The last joint of a robot's wrist is driven through a mitre gear, and needs a hollow shaft from that gear to the wave generator of its reducer. Take the reducer's flange face as zero, positive toward the tool. The gear, bore 24 mm, reaches from -28.5 to -19 mm, where a chamfer opens its bore to 24.6 mm. Two ball bearings, 25 x 37 x 7 mm with inner rings 28.8 mm outside, lie at -19 to -12 and -7 to 0 mm. The generator's bore is 27 mm, from 11 to 17.5 mm.

A tube of 18 mm diameter turns slowly inside the shaft and must not touch it. At worst the shaft passes 0.75 N m at 2,525 rpm and bears 63 N of thrust, in a greased housing. A year's need is 1,500.

Everything is threaded onto this shaft from two ends, so one collar in the middle does the locating. It is 28.6 mm in diameter, from 0 to 11 mm. One face stops the front bearing without reaching its outer ring, and the other stops the wave generator, pressed on a 27.03 mm seat.

Toward the gear, a single ground length of 25.01 mm carries both bearings. The gear's seat beyond it is 24.02 mm: a press fit in the hard gear, and small enough for the bearings to pass freely. The step at -19 mm does not stop the gear: its flat ends at 24.41 mm diameter, inside the 24.6 mm mouth of the gear's bore, and the gear would push on the rear bearing's inner ring instead. So the shaft is stood on its other end, and the gear pressed on with a flat punch of 30 mm diameter until that meets the shaft's end at -28.5 mm, flush with the gear's front.

The 20 mm bore keeps 1 mm from the inner tube. That leaves 2 mm of wall at the gear, where 0.75 N m gives about 0.5 MPa of shear. The shaft is turned from 42CrMo4 bar and ground on its seats. No seal runs on it, so no track is hardened.

The model, in CadQuery:

```python
"""J6 input shaft."""

import cadquery as cq

TIGHT, GEAR_FIT, RING_FIT = 0.03, 0.02, 0.01  # on a ground shaft: press fit, press fit in a hard gear, bearing journal

LENGTH, CAM_FROM = 18.5, 11  # size 17 reducer
BEARING = (25, 37, 7)  # 6805 with rubbing seals: bore, outside, width
CAM_BORE, COLLAR, SHAFT_BORE = 27, 28.6, 20
J6_REDUCER = 50
GEAR_FRONT = 21.5
J6_BEARING_AT = -19

JOURNAL, CAM_SEAT = BEARING[0] + RING_FIT, CAM_BORE + TIGHT
GEAR_SEAT = BEARING[0] - 1 + GEAR_FIT
SHAFT_LEAD = 0.3

start, top = GEAR_FRONT - J6_REDUCER, LENGTH - 1
bore, gear, journal, collar, cam = (d / 2 for d in (SHAFT_BORE, GEAR_SEAT, JOURNAL, COLLAR, CAM_SEAT))

# (radius, z) corners
profile = [
    (bore, start),
    (gear - SHAFT_LEAD, start),
    (gear, start + SHAFT_LEAD),
    (gear, J6_BEARING_AT),
    (journal - SHAFT_LEAD, J6_BEARING_AT),
    (journal, J6_BEARING_AT + SHAFT_LEAD),
    (journal, 0),
    (collar - SHAFT_LEAD, 0),
    (collar, SHAFT_LEAD),
    (collar, CAM_FROM - SHAFT_LEAD),
    (collar - SHAFT_LEAD, CAM_FROM),
    (cam, CAM_FROM),
    (cam, top - SHAFT_LEAD),
    (cam - SHAFT_LEAD, top),
    (bore, top),
]

result = cq.Workplane("XZ").polyline(profile).close().revolve(360, (0, 0, 0), (0, 1, 0))
```
